Wing mirrors for a toy sports car, one on each door; 400,000 a year.

- Each stands on a small flat on the door, facing straight out. Around the fixing point the flat extends at least 2 mm up, down, forward and back.
- The door has a 2 mm hole there, through a thin wall.
- The mirror should read as a mirror from a metre away, but stand out no more than 13 mm, as it sets the car's width.
- Children grab it and the toy falls on it, so it must have no points or sharp edges.
- It is glued in at the bench, and workers should not have to sort left from right.

One shape for both doors saves sorting and a second cavity. So I make the front and back of the mirror alike: turned half round about the vertical, the same piece fits the other side.

It is injection moulded in ABS, which glues well. The head tapers to both faces from a middle plane, where the mould parts, and is 3.8 mm thick. It ends 10.5 mm from the door, inside the 13 mm limit. Its corners have radii of 1.2 to 2.4 mm at the middle plane, and its sides slope by 24°, which makes it blunter but alone would leave an edge without a radius round each face, so both rims are rounded to 0.4 mm. The ridge where the mould parts has no radius, but at 180° - 2 × 24° = 132° it is blunt.

A short stem, 3.6 mm square at its foot, stands on the flat and takes the knocks. A hand can reach its front and back edges. Left square, at 90° with no radius, they would miss the need for no sharp edges, so they too are rounded to 0.4 mm, from the foot to the head. The peg behind it is 1.94 mm across and 1.8 mm long, an easy fit in the 2 mm hole with room for glue.

CAD program (CadQuery, mm):

```python
"""Mirror."""

import cadquery as cq

EDGE_R = 0.4  # on edges that a hand can reach


def make_mirror():
    # head: corners of the outline, each with its radius
    outline = [(0.6, 0.6, 1.2), (11, 0.8, 1.6), (9.6, 5.4, 2.2), (1.4, 5.6, 2.4)]
    corners = [(x, z) for x, z, _ in outline]
    profile = cq.Sketch().polygon(corners + corners[:1])
    for x, z, r in outline:
        profile = profile.vertices(cq.selectors.NearestToPointSelector((x, z, 0))).fillet(r).reset()
    head = (
        cq.Workplane("XZ")
        .placeSketch(profile)
        .extrude(1.9, taper=24)
        .faces("<Y")
        .edges()
        .fillet(EDGE_R)  # the face's rim
        .mirror("XZ", union=True)
    )

    stem = (
        cq.Workplane("XZ", origin=(0, 1.8, 0))
        .polyline([(0, -1.8), (2.6, -1.8), (6.4, 1.5), (3, 3.2), (0, 1.8)])
        .close()
        .extrude(2 * 1.8)
        .edges(cq.selectors.NearestToPointSelector((2.6, 0, -1.8)))
        .fillet(1)
        .edges()
        .filter(lambda edge: 0.5 < edge.Center().x < 2)
        .fillet(EDGE_R)  # the edges that leave the foot; the rounding runs on round the bend into the head
    )

    peg = cq.Workplane("YZ").circle(1.94 / 2).extrude(-1.8)  # peg
    return head.union(stem).union(peg)


result = make_mirror()
```
